- Stiffens a removable hatch of 2 mm steel sheet, 763 mm wide, above a large cut-out.
- It lies level on the hatch's inner face. The hatch covers a wall opening 690 mm wide, whose edges lie 332 and 358 mm from the datum, and the rib must pass through it when the hatch is drawn off.
- Datum: the rib's middle on the hatch face. The hatch has M6 clinch nuts 250 mm to each side.
- Load: a hand pushing with 100 N at mid-span while the hatch is carried.
- Mist and washing water reach it.
- Yearly need: 60.

A plain flat bar is enough here: 600 mm long, so it clears the opening's edges by 32 and 58 mm, and 30 x 20 mm in section. The 20 mm stands off the sheet, where depth counts.

With screws 500 mm apart, 100 N at the middle bends the bar by 100 x 500³ / (48 x 70,000 x 20,000) = 0.19 mm, without any help from the sheet.

Aluminium keeps the rib to about 1 kg on a hatch that is lifted by hand, and it needs no paint in the wet. The bar is sawn to length and drilled in a jig with two 6.6 mm holes. There is nothing to fold or weld, so the thin hatch isn't pulled out of flat.

CAD program (build123d, mm):

```python
"""Hatch rib."""

from build123d import *

HERE = [Location()]


def spots(xs, ys, z=0):
    return [Pos(x, y, z) for x in xs for y in ys]


def both(v):
    return -v, v


def lifted(places, dz):
    return [p * Pos(0, 0, dz) for p in places]


CLEAR = {3: 3.4, 4: 4.5, 5: 5.5, 6: 6.6, 8: 9, 10: 11, 12: 13.5, 16: 17.5}
HATCH_RIB_L, HATCH_RIB_W, HATCH_RIB_T = 600, 30, 20
HATCH_RIB_SCREWS = spots(both(250), [0], HATCH_RIB_T)
CUT = Mode.SUBTRACT


def block(x0, x1, y0, y1, z0, z1, places=HERE, mode=Mode.ADD, r=0):
    """A block between those faces; r rounds its edges along z."""
    solid = Solid.make_box(x1 - x0, y1 - y0, z1 - z0, Plane((x0, y0, z0)))
    with Locations(*places):
        add(solid.fillet(r, solid.edges().filter_by(Axis.Z)) if r else solid, mode=mode)


def slab(w, h, z0, z1, places=HERE, mode=Mode.ADD, r=0):
    block(-w / 2, w / 2, -h / 2, h / 2, z0, z1, places, mode, r)


def rod(d, z0, z1, places=HERE, mode=Mode.ADD):
    with Locations(*lifted(places, (z0 + z1) / 2)):
        Cylinder(d / 2, z1 - z0, mode=mode)


def drill(d, depth, places, under=0):
    """Holes that start so far under their places."""
    rod(d, -under - depth, -under, places, CUT)


with BuildPart() as rib:
    slab(HATCH_RIB_L, HATCH_RIB_W, 0, HATCH_RIB_T)
    drill(CLEAR[6], HATCH_RIB_T, HATCH_RIB_SCREWS)

result = rib.part
```
